All cables enter a robot's base through one opening, 170 mm wide and 56 mm high with 10 mm corners, in a flat cast face. Measured from its centre, six M5 threads surround it: 93 mm left, in the middle and 93 mm right, each 36 mm above and below. The part that closes it carries two round sockets, 59 mm to either side of the centre. Each has a 41 mm body, a 50.8 mm square flange and four M3 screws on a 39.7 mm square. One socket brings in the motors' 200 V; the base casting is earthed. Between them a circuit board of 48 mm high by 60 mm wide must pass in and out without disturbing the sockets; its own lid shares the two middle threads. People push and twist heavy plugs here by hand. The build is 60 robots a year, in dusty halls with oil mist.

Everything here lies in one plane, so a laser-cut plate does the job without tooling. I choose 3 mm S235. It is stiff under hand loads and gives the M3 threads six full turns, so the sockets need no nuts behind. It is tumbled and painted. Painted all over, the plate and the socket shells would have no sure earth, with 200 V behind them and people's hands in front. So the outer face is masked for painting: 10 mm across round each of the four corner M5 holes, for button heads of 9.5 mm, and a 52 mm square round each socket hole. The square is 0.6 mm larger than the flange on every side, so that no rim of paint holds the flange off the steel. The earth then runs from the shells through the plate and the four screws into the base casting. These screws go in without thread locker, which could insulate them, and I ask the base's designer to keep paint out of their threads. A smear of grease on the bare steel keeps rust away.

The plate is 204 × 88 mm and overlaps the opening by 17 mm at each end and 16 mm above and below, where the M5 screws sit. The socket holes are 42 mm, 0.5 mm clear round the bodies.

The middle window is 52 × 62 mm and lets the board through with 2 mm to spare above and below and 1 mm at each side. It leaves 7 mm of steel between window and socket hole.

The model, in build123d:

```python
"""Connector plate. The origin is the opening's centre, on the base's face; x runs up, y across and z outward."""

import math
from typing import NamedTuple
from build123d import *

PITCH = {3: 0.5, 4: 0.7, 5: 0.8, 6: 1, 8: 1.25, 10: 1.5, 12: 1.75, 14: 1.5}  # coarse, but for M14, which is fine
TAP_DRILL = {3: 2.5, 4: 3.3, 5: 4.2, 6: 5, 8: 6.8, 10: 8.5, 12: 10.2, 14: 12.5}
CLEARANCE = {3: 3.4, 4: 4.5, 5: 5.5, 6: 6.6, 8: 9, 10: 11}
COUNTERBORE = {3: 6, 4: 7.5, 5: 9.5, 6: 11, 8: 14, 10: 17}
DRILL_POINT = 140


class Holes(NamedTuple):
    """Like holes in one face, whose z points out of the metal. Tapped ones are drawn at the thread's diameter."""

    face: Location
    at: tuple
    d: float
    depth: float
    kind: str = "drill"  # or "tap", "ream"
    through: bool = False
    sink: tuple = (0, 0)  # counterbore: diameter, depth
    deeper: float = 0  # the tap drill breaks through at this depth
    point: float = DRILL_POINT

    @property
    def drill(self):
        return TAP_DRILL[self.d] if self.kind == "tap" else self.d - 0.2 * (self.kind == "ream")

    @property
    def drilled(self):
        """How deep the drill's full diameter goes."""
        if self.through:
            return self.depth + 0.5
        return self.deeper or self.depth + (2.5 * PITCH[self.d] if self.kind == "tap" else self.kind == "ream")

    def seats(self):
        """Where the screws' heads bear."""
        return [self.face * Pos(x, y, -self.sink[1]) for x, y in self.at]


def grid(xs, ys):
    return tuple((x, y) for x in xs for y in ys)


def tapped(face, at, size, depth, **more):
    return Holes(face, at, size, depth, "tap", **more)


def clear(face, at, size, depth, sunk=0):
    return Holes(face, at, CLEARANCE[size], depth, through=True, sink=(COUNTERBORE[size], sunk) if sunk else (0, 0))


def chamfered(points):
    out = []
    for before, here, after in zip([points[-1], *points], points, [*points[1:], points[0]]):
        for other in (before, after) if len(here) > 2 else ():
            share = here[2] / math.dist(here[:2], other[:2])
            out.append((here[0] + (other[0] - here[0]) * share, here[1] + (other[1] - here[1]) * share))
        out += [here] * (len(here) == 2)
    return out


def spun(points):
    return Solid.revolve(Face(Wire.make_polygon([(r, 0, z) for r, z in chamfered(points)])), 360, Axis.Z)


def drill(*patterns):
    """Cuts hole patterns into the part that is being built."""
    for holes in patterns:
        r, tip = holes.d / 2, holes.drill / 2
        mouth = [(holes.sink[0] / 2, 0), (holes.sink[0] / 2, -holes.sink[1]), (r, -holes.sink[1])] if holes.sink[0] else [(r, 0)]
        if holes.through:
            end = [(r, -holes.drilled), (0, -holes.drilled)]
        else:
            step = [(r, -holes.depth), (tip, -holes.depth)] if tip < r else []
            end = [*step, (tip, -holes.drilled), (0, -holes.drilled - tip / math.tan(math.radians(holes.point / 2)))]
        cutter = spun([(0, 0), *mouth, *end])
        add([holes.face * Pos(x, y) * cutter for x, y in holes.at], mode=Mode.SUBTRACT)


PANEL, PANEL_THICK, PANEL_BOLTS = (204, 88), 3, grid((-36, 36), (-93, 0, 93))
SOCKETS, SOCKET_HOLE, SOCKET_BOLTS = ((0, -59), (0, 59)), 42, grid((-19.85, 19.85), (-19.85, 19.85))  # MIL-DTL-5015, shell 28
HATCH_WINDOW = (52, 62)
PANEL_HOLES = clear(Pos(0, 0, PANEL_THICK), PANEL_BOLTS, 5, PANEL_THICK)
PANEL_TAPS = tapped(Pos(0, 0, PANEL_THICK), tuple((x + u, y + v) for x, y in SOCKETS for u, v in SOCKET_BOLTS), 3, PANEL_THICK, through=True)


def plate(outline, thickness, *holes):
    with BuildPart() as part:
        extrude(outline, thickness)
        drill(*holes)
    return part.part


def connector_plate_outline():
    with BuildSketch() as sketch:
        RectangleRounded(PANEL[1], PANEL[0], 6)
        with Locations(*SOCKETS):
            Circle(SOCKET_HOLE / 2, mode=Mode.SUBTRACT)
        RectangleRounded(*HATCH_WINDOW, 2, mode=Mode.SUBTRACT)
    return sketch.sketch


# For the earth, the outer face stays free of paint 10 across round the four corner M5 holes, and 52 square round each socket hole
result = plate(connector_plate_outline(), PANEL_THICK, PANEL_HOLES, PANEL_TAPS)
```
